A PTFE-coated Tr12×6 (P3) two-start screw lifts an arm in a dosing pump, and the same nut has to serve twice on it, 800 a year. The lower nut carries up to 340 N on its flange, under the arm, with its body in a Ø19 bore; two shoulder screws, Ø4 × 4 mm, at (±13, 0) from the axis keep it from turning. The upper nut is inverted, slides on two Ø3 pins at (±12.5, −6), and is pushed away with 103 N by a spring of 18.8 mm inside diameter round its body. The two flange faces stand 30 mm apart with the bodies between them. A wall lies at y −11. Both nuts must find their own centre on the screw, within 0.5 mm.

Acetal runs well on a PTFE-coated screw, so body and thread are turned from rod in one chucking, which keeps them concentric.

**Length:** two bodies share 30 mm. At 14 mm each they leave 2 mm between their ends. With the flange that gives about 4.6 full turns of thread after the lead-ins, roughly 230 mm², so 340 N presses with 1.5 MPa.

**Body:** Ø18 floats 0.5 mm each way in the arm's bore and passes inside the spring.

**Flange:** Ø36 × 3.9 mm. It is 0.1 mm thinner than the screws' shoulders, so it is held but not clamped. The Ø5 and Ø4 holes give screws and pins the same 0.5 mm of float. A flat at y −10 clears the wall by 1 mm. Both hole pairs are in every nut, so one piece serves both places.

The model, in CadQuery:

```python
"""Lead nut. Serves twice: on shoulder screws under the arm it drives, and upside down on the guide pins it takes up the backlash."""

import math
import cadquery as cq

EDGE, LEAD_IN = 0.5, 0.3  # chamfers on the end of the body and on the rims of the flange
SIDES = (-1, 1)
DOWEL_D = 3
ARM_BORE = 19
LEAD = 6
TR_PITCH = 3
TR_D = 12
TR_NUT_BORE = 9
TR_NUT_ROOT = 12.5
TR_FLANK = 15
TR_MEAN = TR_D - TR_PITCH / 2
TR_PLAY = 0.1
NUT_D, NUT_L, FLANGE_D, FLANGE_T, FLANGE_FLAT, NUT_MOUTH = 18, 14, 36, 3.9, 10, 2
NUT_SCREWS, GUIDE_PINS = [(s * 13, 0) for s in SIDES], [(s * 12.5, -6) for s in SIDES]
SHOULDER_D = 4
NUT_FLOAT = (ARM_BORE - NUT_D) / 2  # each way: both nuts centre themselves on the screw
NUT_SCREW_HOLE, NUT_PIN_HOLE = SHOULDER_D + 2 * NUT_FLOAT, DOWEL_D + 2 * NUT_FLOAT
NUT_PHASE = (TR_PITCH - TR_PLAY) / 2  # the spring holds the two nuts on opposite flanks


def rod_profile(d, z0, z1, edge):
    return [(d / 2 - edge, z0), (d / 2, z0 + edge), (d / 2, z1 - edge), (d / 2 - edge, z1)]


NUT_PROFILE = [
    (TR_NUT_BORE / 2, NUT_MOUTH - FLANGE_T),
    (TR_NUT_BORE / 2 + NUT_MOUTH, -FLANGE_T),
    *rod_profile(FLANGE_D, -FLANGE_T, 0, LEAD_IN),
    (NUT_D / 2, 0),
    (NUT_D / 2, NUT_L - EDGE),
    (NUT_D / 2 - EDGE, NUT_L),
    (TR_NUT_BORE / 2 + NUT_MOUTH, NUT_L),
    (TR_NUT_BORE / 2, NUT_L - NUT_MOUTH),
]


def thread_width(d, play=0):
    """Width of the lead screw's groove at the diameter d; the nut's groove has the same at the mirrored depth."""
    return TR_PITCH / 2 + play + (d - TR_MEAN) * math.tan(math.radians(TR_FLANK))


def thread_grooves(root_d, open_d, z0, z1, phase=0, play=0):
    """One turn of the trapezoidal groove at each pitch, which gives both starts."""
    root, mouth = thread_width(TR_MEAN - abs(root_d - TR_MEAN), play), thread_width(TR_MEAN + abs(open_d - TR_MEAN), play)
    turn = (
        cq.Workplane("XZ")
        .polyline([(root_d / 2, -root / 2), (open_d / 2, -mouth / 2), (open_d / 2, mouth / 2), (root_d / 2, root / 2)])
        .close()
        .sweep(cq.Wire.makeHelix(LEAD, LEAD, TR_MEAN / 2), isFrenet=True, clean=False)
    )
    return [turn.translate((0, 0, phase + k * TR_PITCH)) for k in range(math.floor((z0 - phase - LEAD) / TR_PITCH), math.ceil((z1 - phase) / TR_PITCH) + 1)]


flat = (
    cq.Workplane("XY")
    .box(FLANGE_D, FLANGE_D, FLANGE_T, centered=(True, False, False))
    .translate((0, -FLANGE_FLAT - FLANGE_D, -FLANGE_T))
)

nut = (
    cq.Workplane("XZ")
    .polyline(NUT_PROFILE)
    .close()
    .revolve(360, (0, 0, 0), (0, 1, 0))
    .cut(flat)
    .copyWorkplane(cq.Workplane("XY"))
    .pushPoints(NUT_SCREWS)
    .hole(NUT_SCREW_HOLE, FLANGE_T)
    .pushPoints(GUIDE_PINS)
    .hole(NUT_PIN_HOLE, FLANGE_T)
)
for groove in thread_grooves(TR_NUT_ROOT, TR_NUT_BORE - 0.4, -FLANGE_T, NUT_L, NUT_PHASE, TR_PLAY):
    nut = nut.cut(groove, clean=False)

result = nut
```
